- Closes one end of a brush unit, holds the brush's bearing housing and carries that end of the hood.
- Datum: brush axis on this part's outer face; x rearwards, z up.
- Housing, outside: 96 wide, from z 45 down to -52. It has a 45 mm pilot 2.5 long, and M5 screws at x ±39, z 36 and -32.
- Two 20 mm tubes at (-98, 15) and (112, 15) carry this part; 32 mm clamping collars stand outside, a 6 mm skid inside.
- Two 12 mm pipes pass at (-68, 73) and (82, 73); their end fittings unscrew.
- Hood: M5 screws 12 mm inboard. Its inner face there is at (-124, 58), 15° off upright; (-51, 91.5), level; (138, 58), 15° off upright.
- Glass lies 70 below the axis; 10 mm steps must pass.
- Load: 60 N from the bearing, across the axis.
- Must slide off for a brush change.
- Wet. 100 a year.

Sixty newtons is little, so the number of things to locate shapes this part. I laser-cut it from 3 mm 5052 and fold three tabs inwards to meet the hood's three faces. Folding them from the plate saves welding separate angles.

The 20 mm tubes locate the plate in holes of 20.3. The pipes get 12.6, so they never fight the tubes. Nothing is fixed to either. With the outer collars, the pipes' fittings and the hood's screws off, the plate slides away.

The pilot sits in a 45.3 hole. Round it the plate takes the housing's own outline, which backs the housing fully and ends 18 mm above the glass.

Three millimetres is too thin for a good M5 thread, so clinch nuts go into 6.4 mm holes: four for the housing and one in each tab. The tabs are 24 wide and reach 22 inwards, which leaves metal all round the nut.

CAD program (CadQuery, mm):

```python
"""Bearing end plate.

x is u, back from the hood's front fold, and y is w, up from the hood's top; the brush axis is at (116, -93).
The finished plate's outer face lies on z = 0, and its tabs point to -z.
"""

import math
import cadquery as cq

MOTOR_SPIGOT = 45
HOOD_W = 246
HOOD_FOLD = 75
HOOD_T = 1.5
HOOD_SCREW_Y, HOOD_SCREW_U, HOOD_SCREW_DOWN = 628, 65, 36
BRUSH_U = 116
BRUSH_W = -93
TUBE_D = 20
TUBES = [(18, -78), (228, -78)]
PIPE_D = 12
PIPES = [(48, -20), (198, -20)]
END_Y, END_T, END_GAP, TAB_W, TAB_H = 640, 3, 10, 24, 22
END_FOOT = [(-10, -100), (12, -112), (206, -112), (258, -132), (272, -126)]
HOUSING_W = 96
HOUSING_TOP = 45
HOUSING_SIDE = 40
HOUSING_LOW = 52
HOUSING_SCREWS = [(s * 39, w) for s in (-1, 1) for w in (36, -32)]
CLINCH = {4: (5.4, 7.9, 2), 5: (6.4, 8.7, 2), 6: (8.7, 11, 4)}  # hole, body, height


def sin(degrees):
    return math.sin(math.radians(degrees))


def cos(degrees):
    return math.cos(math.radians(degrees))


HOOD_SCREWS = [  # u, w and the angle of the face's outward normal
    (-HOOD_SCREW_DOWN * cos(HOOD_FOLD), -HOOD_SCREW_DOWN * sin(HOOD_FOLD), 90 + HOOD_FOLD),
    (HOOD_SCREW_U, 0, 90),
    (HOOD_W + HOOD_SCREW_DOWN * cos(HOOD_FOLD), -HOOD_SCREW_DOWN * sin(HOOD_FOLD), 90 - HOOD_FOLD),
]
TAB_HOLE = END_Y - HOOD_SCREW_Y
BEARING_SCREWS = [(BRUSH_U + u, BRUSH_W + w) for u, w in HOUSING_SCREWS]


def hood_tab(u, w, a, hole):
    """Tab folded down from the plate, with its screw hole; the bend's inside radius is one thickness."""
    x, y = u - HOOD_T * cos(a), w - HOOD_T * sin(a)
    reach, bend = END_GAP + 4, 2 * END_T
    tab = (
        cq.Workplane(cq.Plane(origin=(x, y, 0), xDir=(cos(a), sin(a), 0), normal=(-sin(a), cos(a), 0)))
        .moveTo(-reach, 0)
        .lineTo(-bend, 0)
        .tangentArcPoint((bend, bend))
        .lineTo(0, TAB_H)
        .lineTo(-END_T, TAB_H)
        .lineTo(-END_T, bend)
        .tangentArcPoint((-END_T, -END_T))
        .lineTo(-reach, END_T)
        .close()
        .extrude(TAB_W / 2, both=True)
    )
    bore = (
        cq.Workplane(cq.Plane(origin=(x, y, -TAB_HOLE), xDir=(0, 0, 1), normal=(cos(a), sin(a), 0)))
        .workplane(offset=1)
        .circle(hole / 2)
        .extrude(-END_T - 2)
    )
    return tab.cut(bore)


def housing_lobe():
    half = HOUSING_W / 2
    return (
        cq.Workplane("XY", origin=(BRUSH_U, BRUSH_W, 0))
        .moveTo(half, -HOUSING_SIDE)
        .lineTo(half, HOUSING_TOP)
        .lineTo(-half, HOUSING_TOP)
        .lineTo(-half, -HOUSING_SIDE)
        .threePointArc((0, -HOUSING_LOW), (half, -HOUSING_SIDE))
        .close()
        .extrude(-END_T)
        .edges("|Z")
        .fillet(3)
    )


def end_plate(hole, screws):
    """Drawn in u and w, with the hood's three tabs folded down."""
    inset = END_GAP * math.tan(math.radians(HOOD_FOLD / 2))
    flare = lambda down: (down - END_GAP) / math.tan(math.radians(HOOD_FOLD))
    edge = [(inset - flare(66), -66), *END_FOOT, (HOOD_W - inset + flare(90), -90), (HOOD_W - inset, -END_GAP), (inset, -END_GAP)]
    foot = END_FOOT[1][1]
    plate = (
        cq.Workplane("XY")
        .polyline(edge)
        .close()
        .extrude(-END_T)
        .edges("|Z")
        .fillet(5)
        .union(housing_lobe())
        # the two inner corners where the housing's lobe leaves the foot
        .edges(cq.selectors.BoxSelector(
            (BRUSH_U - HOUSING_LOW, foot - 0.01, -END_T),
            (BRUSH_U + HOUSING_LOW, foot + 0.01, 0),
        ))
        .fillet(5)
    )
    for u, w, a in HOOD_SCREWS:
        plate = plate.union(hood_tab(u, w, a, CLINCH[5][0]))
    return (
        plate
        .pushPoints([(BRUSH_U, BRUSH_W)]).hole(MOTOR_SPIGOT + 0.3)
        .pushPoints(TUBES).hole(TUBE_D + 0.3)
        .pushPoints(PIPES).hole(PIPE_D + 0.6)
        .pushPoints(screws).hole(hole)
    )


result = end_plate(CLINCH[5][0], BEARING_SCREWS)
```
